- Closes the bottom of a machine cabinet's rear bay, which holds 220 V equipment, against hands, tools and dirt from below.
- The frame opening is 1,170 x 490 mm between steel tubes.
- An earth wire with an M4 ring lug ends 460 mm to the right of the opening's middle and 125 mm behind it. It needs a screwed joint in bare metal, tightened from above, because the underside can't be reached later.
- Only loose cables rest on it.
- Dry factory air.
- 60 a year.

A flat sheet does this job, because the tubes stiffen all four edges. It is 1.9 mm DC01 steel, laser-cut and stitch-welded to the tubes all round. It measures 1,168 x 488 mm, because a sheet of the opening's full size would have no play: a welded frame that comes out even 1 mm narrow wouldn't take it. This leaves a gap of 1 mm on each side. The stitches bridge it, but between them it would let dirt through, so after coating it is filled from above with a bead of sealant all round. The corners have a 2 mm radius.

The one detail is the earth point. An M4 thread in 1.9 mm sheet would have under three turns, and a loose nut below couldn't be held. A 5.4 mm hole therefore takes a pressed clinch nut, set before welding while the sheet still fits on the press. The floor is powder coated with the frame, with the earth point masked so that the lug meets bare steel.

The model, in FreeCAD:

```python
"""Rear floor."""

import FreeCAD as App
import Part
from FreeCAD import Vector

SHEET = 1.9
CLINCH_NUT = {4: (5.4, 7.9, 2), 5: (6.4, 8.7, 2), 6: (8.7, 11, 4)}  # hole, body, height
WIDTH, DEPTH = 1250, 1100
TUBE = 40
HALF = WIDTH / 2
INNER = HALF - TUBE
FLOOR_DEPTH = (DEPTH - 3 * TUBE) / 2
FLOOR_Y = TUBE + FLOOR_DEPTH / 2
CABINET_EARTH = (460, 940)
GAP = 1  # between the sheet and the tube on each side, sealed after coating


def drill(shape, points, d, depth):
    for x, y in points:
        shape = shape.cut(Part.makeCylinder(d / 2, depth, Vector(x, y, 0)))
    return shape


def pad(w, h, r, amount):
    """Extrudes rectangles with round corners."""
    box = Part.makeBox(w, h, amount, Vector(-w / 2, -h / 2, 0))
    corners = [e for e in box.Edges if e.BoundBox.ZLength > amount / 2]
    return box.makeFillet(r, corners)


holes = [(CABINET_EARTH[0], CABINET_EARTH[1] + FLOOR_Y - DEPTH)]
m = 4

sheet = pad(2 * (INNER - GAP), FLOOR_DEPTH - 2 * GAP, 2, SHEET)
sheet = drill(sheet, holes, CLINCH_NUT[m][0], SHEET)

result = sheet
Part.show(result)
```
